At the left end of its seam our welding carriage runs into an obstacle and must switch itself off. The plunger passes that touch on to a switch inside the body.

It slides in a guide sleeve. Measured outward from the guide's shoulder:

- The bore is 8 mm from -5.5 to 13.5, where the sleeve ends, 15 mm across outside.
- Behind it a 5.1 mm bore runs from -5.5 to -21.5.
- A spring, 7.2 mm outside and 5.8 mm inside, stands on the floor at -5.5 and is 13 mm long at rest. It pushes with 9 N, rising to 14 N.
- At rest the inner tip is at -23.5. The stroke is 3 mm, and the switch trips 0.5 mm before its end.

At its current limit the drive can push with 440 N, which must not reach the switch. The plunger may not fall out. 400 a year, in dust and spatter.

The drive's 440 N has to end in the sleeve. The plunger therefore has a head 11.5 mm across and 4 mm thick, which stands 3 mm off the sleeve at rest and lands on it when pressed home. The pressure on that ring is below 10 MPa. The switch only ever sees the 3 mm stroke.

Behind the head a body of 7.95 mm runs in the 8 mm bore. It ends at 7.5, where its step holds the spring at 13 mm. From there a 5 mm stem passes through the spring and the 5.1 mm bore to the tip at -23.5, so the plunger is guided at two places.

A groove 4 mm in diameter, just outside the guide's inner end, takes an E-clip. This keeps the plunger in and sets its rest position. The thin section carries only the spring's force.

It is turned from free-cutting steel 11SMnPb30 and blackened.

The part in build123d (millimetres):

```python
"""Left stop plunger."""

import math
from build123d import *

PZ = (0, 0, 1)
PLAY = 0.05


def tan(angle):
    return math.tan(math.radians(angle))


def frame(at, z=PZ, x=None):
    """The place whose origin lies at `at`, with its Z along z."""
    return Plane(origin=at, x_dir=x, z_dir=z).location


GUIDE_THREAD_L = 21.5
GUIDE_BORE = 8
GUIDE_FLOOR = -5.5
GUIDE_LS = {"Left": 13.5, "Right": 45.5}  # how far each guide's sleeve reaches out from its shoulder; this plunger runs in the left one
PLUNGER_HEAD_D, PLUNGER_HEAD_H, PLUNGER_SPRING_L, STEM_D, STEM_OUT, PLUNGER_STROKE = 11.5, 4, 13, 5, 2, 3


def eased(section):
    """The corners of a half section (r, z); a third number breaks that corner by a chamfer."""
    points = []
    for before, (r, z, *chamfered), after in zip(section[-1:] + section[:-1], section, section[1:] + section[:1]):
        if chamfered:
            points += [(r + (p[0] - r) * chamfered[0] / math.dist(p[:2], (r, z)), z + (p[1] - z) * chamfered[0] / math.dist(p[:2], (r, z)))
                       for p in (before, after)]
        else:
            points.append((r, z))
    return points


def half_section(section):
    with BuildSketch(Plane.XZ) as half:
        Polygon(*eased(section), align=None)
    return half.sketch


def hole_shape(hole):
    r, mouth = hole.d / 2, max(hole.sink, hole.d) / 2
    section = [(0, -0.5), (mouth, -0.5), *([(mouth, 0), (r, mouth - r)] if hole.sink else []), (r, hole.depth)]
    if hole.blind and hole.kind in ("drill", "tap", "ream"):
        section += [(hole.pilot / 2, hole.depth), (hole.pilot / 2, hole.pilot_depth)] * (hole.kind != "drill")
        section.append((0, hole.pilot_depth + hole.pilot / 2 / tan(70)))
    else:
        section.append((0, hole.depth))
    return Solid.revolve(Face(Wire.make_polygon([(u, 0, v) for u, v in section])), 360, Axis.Z).moved(frame(hole.at, hole.along))


def make_holes(holes):
    """Drills, reams and taps the piece that is being built."""
    add([hole_shape(hole) for hole in holes], mode=Mode.SUBTRACT)


STEM_CLIP = (4, 9, 0.7)
STEM_GROOVE_W = 0.76
STEM_TIP, STEM_GROOVE = -GUIDE_THREAD_L - STEM_OUT, (-GUIDE_THREAD_L - STEM_CLIP[2], -GUIDE_THREAD_L - STEM_CLIP[2] + STEM_GROOVE_W)
PLUNGER_SEAT = GUIDE_FLOOR + PLUNGER_SPRING_L  # where the spring bears on it


def plunger_section(sleeve):
    stem, groove, body, neck = STEM_D / 2, STEM_CLIP[0] / 2, (GUIDE_BORE - PLAY) / 2, sleeve + PLUNGER_STROKE
    return [(0, STEM_TIP), (stem, STEM_TIP, 0.3), (stem, STEM_GROOVE[0]), (groove, STEM_GROOVE[0]), (groove, STEM_GROOVE[1]), (stem, STEM_GROOVE[1]),
            (stem, PLUNGER_SEAT), (body, PLUNGER_SEAT, 0.3), (body, neck), (PLUNGER_HEAD_D / 2, neck), (PLUNGER_HEAD_D / 2, neck + PLUNGER_HEAD_H, 1),
            (0, neck + PLUNGER_HEAD_H)]


section = plunger_section(GUIDE_LS["Left"])
holes = ()

with BuildPart() as piece:
    revolve(half_section(section), Axis.Z)
    if holes:
        make_holes(holes)

result = piece.part
```
